The shaft joins a plastic fan rotor to its bearing and carries it for 30,000 hours at 1,500 rpm. Distances run forward from its rear tip.

The tip turns on a greased acetal disc at 0. A magnet 0.8 mm behind the tip must draw the shaft back with 1.3 N. An acetal snap ring of 2.4 mm bore lies from 1.85 to 2.65. It can shift 0.45 mm sideways and 0.15 mm rearward. The shaft is pushed through it once; after that the ring must stop it when it is pulled 0.35 mm forward, yet let the tip wear 0.6 mm into the disc. The oil-filled bronze sleeve, bore 3.00 to 3.014 mm, runs from 2.65 to 11.65. The rotor's hub is moulded round the shaft from 12.45 forward, up to 18.8.

200,000 a year.

The magnet rules out the common austenitic stainless steels, which it would hardly pull. Grade 420 is magnetic and also hardens, as a journal in a bronze sleeve should. The shaft is turned, hardened, ground to 2.99 mm and tumbled, which polishes the tip.

The tip is a shallow dome, 1.4 mm across and 0.06 mm high, which keeps the rubbing close to the axis. A cone then leads up to full size, 1.2 mm from the tip. It starts small on purpose: a snap ring lying 0.45 mm aside has its near edge 0.75 mm from the axis, so it meets the cone and is pushed to the centre.

The groove, 2.3 mm in diameter, runs from 1.5 to 3.1 mm. Its rear shoulder is 0.35 mm from the ring; its front one leaves 0.45 mm plus the ring's own 0.15, which is the 0.6 mm for wear.

In the hub, a 3.2 mm knurl takes the torque and a second groove, 1 mm long, fills with plastic and stops the shaft pulling out.

The part in OpenSCAD (millimetres):

```openscad
// Shaft. A knurled, grooved end for the hub. At the other a groove, a shallow dome, and a cone that centres and spreads the lock ring.
// z runs rearward, from the front end in the hub at 0 to the tip at 17.5. The knurl is drawn as a plain cylinder

$fn = 96;

SHAFT_D = 3;
SHAFT_PLAY = 0.01;
SHAFT_L = 17.5;
HEAD_L = 1.5;
GROOVE_D = 2.3;
GROOVE_L = 1.6;
DOME_R = 0.7;
DOME_H = 0.06;
LEAD_IN = 1.2;
KNURL_D = 3.2;
KNURL_L = 2.8;
ANCHOR_L = 1;

r = (SHAFT_D - SHAFT_PLAY) / 2;
knurl = KNURL_D / 2;
groove = GROOVE_D / 2;
head = SHAFT_L - HEAD_L;
sphere_r = (pow(DOME_R, 2) + pow(DOME_H, 2)) / (2 * DOME_H);
dome_angle = asin(DOME_R / sphere_r);
dome_steps = 8;

// from the rim of the dome to the tip
dome = [
    for (i = [0:dome_steps])
        let (a = dome_angle * (1 - i / dome_steps))
        [sphere_r * sin(a), SHAFT_L - sphere_r * (1 - cos(a))]
];

rotate_extrude()
    polygon(concat([
        [0, 0], [knurl - 0.2, 0], [knurl, 0.2], [knurl, KNURL_L],
        [groove, KNURL_L], [groove, KNURL_L + ANCHOR_L], [r, KNURL_L + ANCHOR_L],
        [r, head - GROOVE_L], [groove, head - GROOVE_L], [groove, head], [r, head],
        [r, SHAFT_L - LEAD_IN],
    ], dome));
```
